A welding source stands on its cooler, and both ride on a robot's carriage. This stand carries them above the carriage's flat tray.

- The cases are 625 × 290 mm in plan and weigh 54 kg. Their common centre of mass is 350 mm above the cooler's underside.
- The cooler has four M8 threads in its underside, at ±250 mm lengthwise and ±100 mm across.
- The tray has M8 threads at ±250 mm lengthwise and ±172 mm across.
- The cases are screwed on first. The whole set is then lifted onto the tray and fastened from above.
- The carriage moves across the cases' width. In a crash stop it slows by about 18 m/s².
- Spatter, dust and occasional cooling water.
- 10 a year.

A crash stop pushes the set sideways with 54 × 18 = 970 N, so the side walls must not fold over. I use one sheet bent into a hat: two feet, two walls and a top, 180 mm high. Each 3 mm wall, 625 mm long, bends by 970 / 2 × 88 mm = 43 Nm, which is about 46 MPa. The set also tends to tip, which pulls on one foot's screws with about 1.4 kN; whether that bends the foot for good is to be tested.

The feet reach 190 mm from the middle. Their screws, at 172 mm, stand clear of the 290 mm cases, so a key reaches them from above. The hat is open below, and the cooler's four screws go up through the top before the set is lifted on.

Stainless 304 resists the cooling water without paint. The blank is cut by laser and folded four times. All the holes are 9 mm, for M8 screws with some play.

The model, in CadQuery:

```python
"""Source plinth."""

import cadquery as cq

CLEAR = {3: 3.4, 4: 4.5, 5: 5.5, 6: 6.6, 8: 9, 10: 11, 12: 13.5, 16: 17.5, 20: 22, 24: 25}


def grid(xs, ys):
    return [(x, y) for x in xs for y in ys]


def both(size):
    return -size, size


SOURCE = (625, 290, 475)
PLINTH_H = 180
PLINTH_SCREWS, SOURCE_SCREWS = grid(both(172), both(250)), grid(both(100), both(250))

PLINTH_T, PLINTH_HALF = 3, SOURCE[1] / 2
BEND = 4  # inside radius
FLANGE_END = PLINTH_HALF + 45
OUTER, INNER = PLINTH_HALF + PLINTH_T / 2, PLINTH_HALF - PLINTH_T / 2


def at_bend(edge):
    return abs(edge.Center().x) < OUTER + 1


def inside_bend(edge):
    z = edge.Center().z
    return at_bend(edge) and abs(min(z, PLINTH_H - z) - PLINTH_T) < 0.01


def make_source_plinth():
    plinth = (
        cq.Workplane("XZ")
        .polyline([
            (-FLANGE_END, 0),
            (-FLANGE_END, PLINTH_T),
            (-OUTER, PLINTH_T),
            (-OUTER, PLINTH_H),
            (OUTER, PLINTH_H),
            (OUTER, PLINTH_T),
            (FLANGE_END, PLINTH_T),
            (FLANGE_END, 0),
            (INNER, 0),
            (INNER, PLINTH_H - PLINTH_T),
            (-INNER, PLINTH_H - PLINTH_T),
            (-INNER, 0),
        ])
        .close()
        .extrude(SOURCE[0] / 2, both=True)
    )
    # the outside of the bends, then the inside
    plinth = plinth.edges("|Y").edges(">Z or <Z").filter(at_bend).fillet(BEND + PLINTH_T)
    plinth = plinth.edges("|Y").filter(inside_bend).fillet(BEND)

    screws = (
        cq.Workplane("XY", origin=(0, 0, -1))
        .pushPoints(PLINTH_SCREWS + SOURCE_SCREWS)
        .circle(CLEAR[8] / 2)
        .extrude(PLINTH_H + 2)
    )
    return plinth.cut(screws)


result = make_source_plinth()
```
